At the back of a powered prosthetic shank, the top of the ankle drive would meet chair edges and trousers with bare metal, and this part covers it. It mounts on the drive's end block, whose rear face is 9 mm behind the pivot axis and 16 mm high, with two M3 threads 7.5 mm deep at pivot height, 6.5 mm either side of the middle. Below the block come a 25.4 mm load cell and, from 26 mm under the pivot, a 36 mm motor can; fixed lugs of 10 mm radius stand from 17 to 26 mm on each side while the drive swings about 3°, an electronics tray closes the outer side at 26 mm, and 5 pads are needed a year.

The pad only has to spread knocks and look smooth, so it is printed in ABS. At five a year a mould is out of the question.

Its outside is a round body of 28 mm radius about the drive's line, from 13 mm above the pivot to 40 mm below, with edges of 11 and 7 mm radius. That covers the block, the load cell and the top of the can. It is 46 mm wide, 3 mm short of the tray.

The inside follows the neighbours. It is relieved to 19 mm radius round the can, and to 11 mm radius round the lugs, which leaves them 1 mm as the drive swings. Below the lugs it is hollow behind a 3 mm skin, to save weight.

It stays solid at the screws. Two M3 × 16 screws sit in counterbores about 8 mm deep, clamp 10 mm of plastic and enter the block by 6 mm.

The model, in CadQuery:

```python
"""Calf pad. The origin is on the pivot axis, z runs up the drive and x to the rear of the leg; the screws go in toward -x."""

import cadquery as cq

SIDES = (-1, 1)
CRANK = 66
EDGE = 0.5
LUG = 9
LUG_R = 10
YOKE_DEEP = 18
YOKE_HIGH = 16
FRAME_HALF = 26
GAP_HALF = FRAME_HALF - LUG
TUBE_D = 36
PAD_R, PAD_SKIN, PAD_SCREW_Y, PAD_SEAT = 28, 3, 6.5, 19

top = 13
end = -40
half = 23
back = YOKE_DEEP / 2

pad = (
    cq.Workplane("XY", origin=(0, 0, end))
    .circle(PAD_R)
    .extrude(top - end)
    .edges("<Z")
    .fillet(7)
    .edges(">Z")
    .fillet(11)
)
pad = pad.intersect(
    cq.Workplane("XY", origin=(back, 0, 0)).box(
        2 * PAD_R - back, 2 * half, 2 * CRANK, centered=(False, True, True)
    )
)

for s in SIDES:  # clears the pivot lugs
    pad = pad.cut(
        cq.Workplane("XZ", origin=(0, s * (GAP_HALF - 1), 0))
        .circle(LUG_R + 1)
        .extrude(-s * half)
    )

pad = pad.cut(
    cq.Workplane("XY", origin=(0, 0, -YOKE_HIGH / 2 - EDGE))
    .circle(TUBE_D / 2 + 1)
    .extrude(-CRANK)
)

# hollow behind its skin
hollow = (
    cq.Workplane("XY", origin=(0, 0, end + PAD_SKIN))
    .circle(PAD_R - PAD_SKIN)
    .extrude(-LUG_R - end - PAD_SKIN)
    .edges("<Z")
    .fillet(4)
    .intersect(
        cq.Workplane("XY", origin=(back + PAD_SKIN, 0, 0)).box(
            PAD_R - back - PAD_SKIN,
            2 * (half - PAD_SKIN),
            2 * CRANK,
            centered=(False, True, True),
        )
    )
)
pad = pad.cut(hollow)

result = (
    pad.copyWorkplane(cq.Workplane("YZ", origin=(PAD_R, 0, 0)))
    .pushPoints([(s * PAD_SCREW_Y, 0) for s in SIDES])
    .cboreHole(3.4, 6.4, PAD_R - PAD_SEAT, PAD_R)
)
```
